- Joins a spray tank's tubular stay to the bar along a crop-spraying helicopter's side. Two brackets carry each tank.
- Bar: horizontal round tube, 20 mm outside. Its axis is the datum.
- Stay leg: vertical round tube, 16 mm outside, its axis 44.8 mm outboard of the bar's. It continues above and below.
- Tank, stay and liquid weigh 10 kg, centred 159 mm outboard of the bar. Landings reach 3 g.
- The bracket must not turn on the bar, and the leg must not rock in the bracket.
- Both tubes may be cross-drilled. The leg's outboard side must stay flush, because the tank bears on it.
- Outdoors, with spray mist. 800 a year.

At 3 g each bracket takes 147 N at 159 mm, or 23 N m about the bar. Friction on a round tube won't hold that reliably, so a 5 mm hole runs down through bracket and bar for a pin, which sees about 23 / 0.02 = 1.2 kN on each side.

The body is milled from 20 mm 6061 plate, 32 mm high, with a 20.1 mm bore that slides onto the bar and keeps 6 mm of metal above and below.

The outboard end has a 16 mm round groove, 6 mm deep, that cradles the leg. An M4 thread in its floor takes a countersunk screw through the leg, so nothing stands proud toward the tank. The height does work here: the leg's 17 N m is held between the screw and the groove's lower edge, 16 mm below it. That is 1.05 kN, or 120 MPa in the M4.

The corners round the bar are rounded to 15 mm.

The part in CadQuery (millimetres):

```python
"""Stay bracket. Sits on the tank bar, and takes a leg of the stay in its groove."""

import cadquery as cq

PITCH = {3: 0.5, 4: 0.7, 5: 0.8, 6: 1, 8: 1.25, 10: 1.5, 14: 1.25}
LEAD_IN = 0.5
BAR_X = 175
BAR_D = 20
TANK_AT = (334, -20, 275)
TANK = (212, 300, 232)
STAY_D = 16
STAY_X = TANK_AT[0] - TANK[0] / 2 - STAY_D / 2 - 0.2


def tap(plane, size, depth):
    """Blind tapped hole against the plane's normal, with the core hole three pitches deeper."""
    thread = plane.circle(size / 2).extrude(-depth)
    core = plane.circle((size - PITCH[size]) / 2).extrude(-depth - 3 * PITCH[size])
    return thread.union(core)


reach = STAY_X - BAR_X

# Body with the bar's bore, which has a lead-in on the +y side
bracket = (
    cq.Workplane("XZ", origin=(0, 10, 0))
    .moveTo((reach - 2 - 16) / 2, 0)
    .rect(reach - 2 + 16, 32)
    .moveTo(0, 0)
    .circle((BAR_D + 0.1) / 2)
    .extrude(20)
    .faces(">Y")
    .edges("%CIRCLE")
    .chamfer(LEAD_IN)
    .edges("|Y and <X")
    .fillet(15)
)

# Groove for the stay, its tapped hole, and the hole across the bar
bottom = cq.Workplane("XY", origin=(0, 0, -16))
bracket = (
    bracket
    .cut(bottom.moveTo(reach, 0).circle(STAY_D / 2).extrude(32))
    .cut(tap(cq.Workplane("YZ", origin=(reach - STAY_D / 2 + 1, 0, 0)), 4, 12))
    .cut(bottom.circle(5 / 2).extrude(32))
)

result = bracket
```
